- Closes three openings of a helium-filled hard drive while it is tested, before a permanent cover goes on. A fourth disc, on the drive's other side, backs up the 1.7 mm of cast metal over a blind seat; no cover follows there, so it stays exposed for the drive's life.
- Three places on a flat steel cover: two round dimples, 6.6 mm across at the mouth, each with a screw head 0.1 below the surface; and one 2.2 mm filling hole.
- Nearest two places: 20.1 mm between centres.
- Fourth place: the flat floor of a round recess, 15.1 mm across, over the spindle's blind seat.
- Height: the next cover lies 0.2 mm above the steel one.
- One piece should serve all four places; 12,000,000 a year.
- 5 to 60 °C.

One round disc suits all four places and needs no turning to fit. Its size follows from the widest opening and the narrowest floor. At 13.8 mm across, it leaves a ring 3.6 mm wide to stick round a 6.6 mm dimple, and 0.65 mm of play all round in the 15.1 mm recess. Two neighbours 20.1 mm apart stay 6.3 mm clear of each other.

The material is nearly pure aluminium foil, 1050-H14, with adhesive on its back. The metal stops helium, which would pass a plastic film, so only the thin glue line at the edge can leak. At 0.1 mm thick it takes half of the 0.2 mm under the next cover.

At twelve million a year the discs are blanked from strip at high speed. A plain circle keeps that die simple.

CAD program (CadQuery, mm):

```python
"""Foil seal."""

import cadquery as cq

SEAL_D = 13.8
FOIL_T = 0.1

result = cq.Workplane("XY").circle(SEAL_D / 2).extrude(FOIL_T)
```
